- Protects a strain-gauge amplifier on the side of a torque transducer.
- Seat: a flat on a round aluminium housing, 83 mm long and 40.7 mm wide. It can be tapped, best away from its middle line, where the wall is only 7.5 mm thick.
- Board: 56 by 30 mm, centred on the flat. Its screw heads stand 7.6 mm above the flat.
- Two gauge leads, 1.5 mm thick, are already soldered to the board when this part goes on. They arrive along the flat from one end, about 7 mm up.
- An M12 panel socket faces away from the flat. Its stem is M16x1.5 and 8 mm long, its hexagon 18 mm, and its plug is pulled by hand.
- Greasy, dusty surroundings with electrical noise from servo motors.
- One for each of five spindles, 100 a year.

The signal is a few millivolts beside servo motors, so I want a metal cover, with walls that can hold a socket. It is milled from 6061, open side first.

The flat allows 40 mm of width. With 3 mm side walls the room is 34 mm wide and 60 mm long, which leaves 2 mm round the board. The end walls are 9 mm thick, because two M4 screws run down through them, at opposite corners. Each hole has 2.25 mm of metal on either side.

At 29 mm high with a 4 mm top, there is space between the board and the socket's stem for its leads. The socket screws into the top, 14 mm off centre, away from the end where the gauge leads come in.

Those leads are already soldered, so they can't be threaded through a hole. A notch of 8 by 9 mm, open at the bottom, lets the cover come down over them, and is then potted.

The model, in FreeCAD:

```python
"""Amplifier cover."""

import FreeCAD as App
import Part
from FreeCAD import Vector

CLEAR = {3: 3.4, 4: 4.5, 5: 5.5, 6: 6.6, 8: 9.0, 10: 11.0, 12: 13.0}
CAP_L, CAP_W, CAP_H, CAP_TOP, CAP_R = 78, 40, 29, 4, 3
CAP_ROOM_L, CAP_ROOM_W, CAP_ROOM_R = 60, 34, 4.5
CAP_SCREWS = ((-34.5, 14), (34.5, -14))
CAP_SOCKET_X = 14
CAP_NOTCH_W, CAP_NOTCH_H = 8, 9  # the cover comes down over the gauges' leads, which are then potted in
SIGNAL_THREAD = (16, 1.5)


def rounded_box(length, width, height, radius):
    box = Part.makeBox(length, width, height, Vector(-length / 2, -width / 2, 0))
    upright = [e for e in box.Edges if e.BoundBox.ZLength > height / 2]
    return box.makeFillet(radius, upright)


def make_amplifier_cover():
    cover = rounded_box(CAP_L, CAP_W, CAP_H, CAP_R)
    cover = cover.cut(rounded_box(CAP_ROOM_L, CAP_ROOM_W, CAP_H - CAP_TOP, CAP_ROOM_R))
    cover = cover.cut(Part.makeBox(CAP_L / 2, CAP_NOTCH_W, CAP_NOTCH_H, Vector(-CAP_L / 2, -CAP_NOTCH_W / 2, 0)))
    for x, y in CAP_SCREWS:
        cover = cover.cut(Part.makeCylinder(CLEAR[4] / 2, CAP_H + 2, Vector(x, y, -1)))
    cover = cover.cut(Part.makeCylinder(SIGNAL_THREAD[0] / 2, CAP_H + 2, Vector(CAP_SOCKET_X, 0, -1)))
    return cover.removeSplitter()


result = make_amplifier_cover()
Part.show(result)
```
